The lock bolt of a transformer's hood sits in a recess in the sill, so that only the crew's socket can turn it. This part is that recess: 1,200 a year, outdoors and open to tampering.

All depths run backward from the outer face of the sill, a 2.5 mm sheet. The bolt has a 12.7 mm shank and a flange 28 mm across (27 mm at its seat) and 3 mm thick, which seats at depth 18. On the flange stands a five-sided head 22 mm across its points and 9 mm high. When the hood is shut, a tab with a 33 mm eye lies 1 mm in front of the sill, centred on the bolt.

Behind the recess a nut plate, larger than the bolt's flange, comes forward on the shank and must stop at depth 23. Crews may tighten it with 37.5 N·m, which by T / (0.2 d) gives about 14.8 kN of thrust. A sliding staple passes 28.5 mm to one side of the bolt's axis.

The cup does three jobs: it shields the bolt's head, seats its flange and stops the nut. It is round, so I turn it from 304 bar and weld it into the sill. The socket and the flange wear paint off inside it, and there stainless doesn't rust.

The bore is 33 mm wide, like the eye in front of it, and 18 mm deep. The head ends 6 mm below the sill's face. Between its points and the wall only 5.5 mm is left, enough for a socket but not for an open spanner. The cup lies flush with the sill, so the hood's tab closes over it.

The floor is 5 mm thick, from depth 18 to 23, with a 13.5 mm hole for the shank. At the end of the travel it is squeezed between flange and nut, and doesn't bend. The pressure under the flange is 14,800 / 429 = 34 MPa.

The outside is 38 mm, which leaves a 2.5 mm wall to weld to the sill's 2.5 mm sheet, and 9.5 mm to the staple.

The part in CadQuery (millimetres):

```python
"""Lock cup. Flush in the sill, behind the eye of the hood's tab: only a socket reaches the bolt's head in it."""

import cadquery as cq

TAB_EYE_D = 33
LOCK_CUP_D, LOCK_CUP_L, LOCK_CUP_DEPTH, LOCK_CUP_HOLE = 38, 23, 18, 13.5

cup = (
    cq.Workplane("XY")
    .circle(LOCK_CUP_D / 2)
    .extrude(-LOCK_CUP_L)
    .faces(">Z")
    .edges()
    .chamfer(0.3)
    .faces(">Z")
    .workplane()
    .cboreHole(LOCK_CUP_HOLE, TAB_EYE_D, LOCK_CUP_DEPTH)
)

result = cup
```
